Wheel centre for a classroom robot car, carrying a separate rubber tyre. Datum: the wheel's middle plane, z outward, in mm.

- Shaft: 5.4 round, flats 3.7 apart from z −16.75 to its end at z −8.25. Pupils push the wheel on and pull it off by hand; 40 N is about right.
- Tyre: two beads, each 4 wide with a 50.0 bore, outer faces at z ±10.3. Its side walls come down to 53 diameter at z ±11.5. It must not creep sideways.
- Gear case: flat face at z −17.5.
- Two fixed screw heads behind the wheel, up to z −12.1, reaching 24.9 from the axis.

The wheel carries 4.2 N and up to 0.08 N m. It is the most visible part of the car, so the outside should look finished. 60,000 a year.

At this number, and with a face on show, it is an ABS moulding in its final colour.

The tyre sits on a 50.8 mm seat, so its beads are stretched by 0.8 mm and grip. Flanges of 53 mm diameter stop them at z ±10.3. The barrel ends at z −11.5, short of the screw heads. A 1 mm chamfer opens its mouth to 50.2 mm, which gives more room if the wheel leans.

Five spokes near the outer face join barrel and hub. They are hollow behind a 1.6 mm skin, since solid ones would sink as they cool. Ribs brace the hub, which has to reach far inboard to meet the shaft. They stand on the back of the spokes' skin and are 0.9 mm thick there, 56% of its thickness. About 60% is the limit: ribs of 1.4 mm, at 88%, would show as sink marks on the face. Draft thins them to 0.55 mm at their foot, where they run into the hub.

The hub starts at z −15.75, 1.75 mm from the case, and takes 7.5 mm of shaft. Its socket is 0.06 mm loose, with narrow ribs that grip. They crush where a tight socket would split.

CAD program (build123d, mm):

```python
"""Rim."""

from math import cos, hypot, pi, sin
from build123d import *

DRAFT = 0.7
LEAD_IN = 0.4
ON_BASE = (Align.CENTER, Align.CENTER, Align.MIN)
RIM_R, RIM_W, FLANGE_T = 26.5, 23, 1.2
SEAT_R = 25.4
BARREL_R, BARREL_MOUTH_R, LEDGE_R, LEDGE_Z = 23.7, 24.1, 22, 7.6
MOUTH_CHAMFER = 1  # on the barrel's inboard mouth, which turns just outboard of the fixed screw heads
SPOKES, SPOKE_TIP_W, VALLEY_R, VALLEY_FILLET = 5, 5.2, 11, 3
SPOKE_TOP, SPOKE_BACK, SPOKE_DRAFT, SPOKE_SKIN = 10, 6, 3, 1.6
POCKET_R, POCKET_TIP_W, POCKET_VALLEY_R = (8.8, 22.8), 3, 9.4
DISH_R, DISH_DEPTH, CAP_R = 7.6, 2.2, 4.8
DIMPLE_AT, DIMPLE_D, DIMPLE_DEPTH = 15, 1.6, 0.4
HUB_D, HUB_CORE_D, SOCKET_DEPTH = 8.4, 3.3, 7.5
GUSSET_T, GUSSET_FOOT, GUSSET_R = 0.9, -6, 18  # thickness at the spokes' skin: over about 60% of SPOKE_SKIN, the face would sink
WHEEL_X = 66
CASE_X = 39.25
SHAFT_D = 5.4
SHAFT_AF = 3.7
SHAFT_L = 37
SOCKET_PLAY, RIB_W, RIB_PITCH, RIB_PRESS, RIB_SETBACK = 0.06, 0.3, 2, 0.06, 3  # crush ribs alone grip the shaft: a wheel goes on with about 40 N
SOCKET_FLOOR = CASE_X + SHAFT_L / 2 - WHEEL_X
HUB_END = SOCKET_FLOOR - SOCKET_DEPTH


def polar(radius, angle):
    return radius * cos(angle), radius * sin(angle)


def level(z):
    return Plane.XY.offset(z)


def flatted(diameter, across_flats, z=0):
    """A circle with two flats toward y."""
    with BuildSketch(level(z)) as section:
        Circle(diameter / 2)
        Rectangle(2 * diameter, across_flats, mode=Mode.INTERSECT)
    return section.sketch


def crush_ribs(z):
    """Narrow lands in the socket's wall: two on each flat and one on each round side."""
    with BuildSketch(level(z)) as ribs:
        with GridLocations(RIB_PITCH, 0, 2, 1):
            Rectangle(RIB_W, SHAFT_AF + LEAD_IN)
        Rectangle(SHAFT_D + LEAD_IN, RIB_W)
        add(flatted(SHAFT_D - RIB_PRESS, SHAFT_AF - RIB_PRESS), mode=Mode.SUBTRACT)
    return ribs.sketch


def star(tip_r, tip_w, valley_r):
    with BuildSketch(level(SPOKE_BACK)) as outline:
        half = tip_w / 2 / tip_r
        Polygon(*[polar(r, 2 * pi * k / SPOKES + turn) for k in range(SPOKES) for r, turn in ((tip_r, -half), (tip_r, half), (valley_r, pi / SPOKES))], align=None)
        fillet(outline.vertices().filter_by(lambda v: hypot(v.X, v.Y) < tip_r - 1), VALLEY_FILLET)
    return outline.sketch


edge, bead, ease = RIM_W / 2, RIM_W / 2 - FLANGE_T, 0.1
dish_z, pocket_top = SPOKE_TOP - DISH_DEPTH, SPOKE_TOP - SPOKE_SKIN
with BuildPart() as gussets:
    with BuildSketch(level(pocket_top)), PolarLocations((HUB_CORE_D + GUSSET_R) / 2, SPOKES):
        Rectangle(GUSSET_R, GUSSET_T)
    extrude(amount=GUSSET_FOOT - pocket_top, taper=DRAFT)
    with Locations((0, 0, GUSSET_FOOT)):
        Cone(HUB_D / 2, GUSSET_R, pocket_top - GUSSET_FOOT, align=ON_BASE, rotation=(0, 0, 180), mode=Mode.INTERSECT)
with BuildPart() as pocket:  # the spokes are hollow behind
    extrude(star(POCKET_R[1], POCKET_TIP_W, POCKET_VALLEY_R), pocket_top - SPOKE_BACK, taper=SPOKE_DRAFT)
    with BuildSketch(level(SPOKE_BACK)):
        Circle(POCKET_R[0])
    extrude(amount=pocket_top - SPOKE_BACK, taper=-SPOKE_DRAFT, mode=Mode.SUBTRACT)
with BuildPart() as rim:
    extrude(star((BARREL_MOUTH_R + SEAT_R) / 2, SPOKE_TIP_W, VALLEY_R), SPOKE_TOP - SPOKE_BACK, taper=SPOKE_DRAFT)
    with BuildSketch(Plane.XZ):  # barrel with a flange at each side
        Polygon((BARREL_MOUTH_R + MOUTH_CHAMFER, -edge), (RIM_R, -edge), (RIM_R, -bead - ease), (SEAT_R, -bead), (SEAT_R, bead), (RIM_R, bead + ease),
                (RIM_R, edge), (BARREL_MOUTH_R + LEAD_IN, edge), (BARREL_MOUTH_R, edge - LEAD_IN), (BARREL_R, LEDGE_Z), (LEDGE_R + ease, LEDGE_Z),
                (LEDGE_R, SPOKE_BACK), (BARREL_R, SPOKE_BACK), (BARREL_MOUTH_R, MOUTH_CHAMFER - edge), align=None)
    revolve(axis=Axis.Z)
    add(pocket.part, mode=Mode.SUBTRACT)
    with BuildSketch(level(HUB_END)):
        Circle(HUB_D / 2)
    extrude(amount=SPOKE_BACK - HUB_END, taper=-DRAFT)
    add(gussets.part)
    with BuildSketch(Plane.XZ):  # dish round the hub cap
        Polygon((CAP_R, dish_z), (DISH_R - 2 * LEAD_IN, dish_z), (DISH_R, SPOKE_TOP), (CAP_R - 2 * LEAD_IN, SPOKE_TOP),
                (CAP_R - ease, SPOKE_TOP - LEAD_IN), align=None)
    revolve(axis=Axis.Z, mode=Mode.SUBTRACT)
    with Locations((0, 0, SPOKE_TOP)), PolarLocations(DIMPLE_AT, SPOKES):
        Hole(DIMPLE_D / 2, DIMPLE_DEPTH)
    extrude(flatted(SHAFT_D + SOCKET_PLAY, SHAFT_AF + SOCKET_PLAY, HUB_END), SOCKET_DEPTH, mode=Mode.SUBTRACT)  # takes the TT shaft
    chamfer(rim.faces().sort_by(Axis.Z)[0].inner_wires()[0].edges(), LEAD_IN)
    extrude(crush_ribs(SOCKET_FLOOR), RIB_SETBACK - SOCKET_DEPTH)
    with BuildSketch(level(SOCKET_FLOOR)):  # cores the hub out
        Circle(HUB_CORE_D / 2)
    extrude(amount=dish_z - SOCKET_FLOOR, taper=DRAFT, mode=Mode.SUBTRACT)

result = rim.part
```
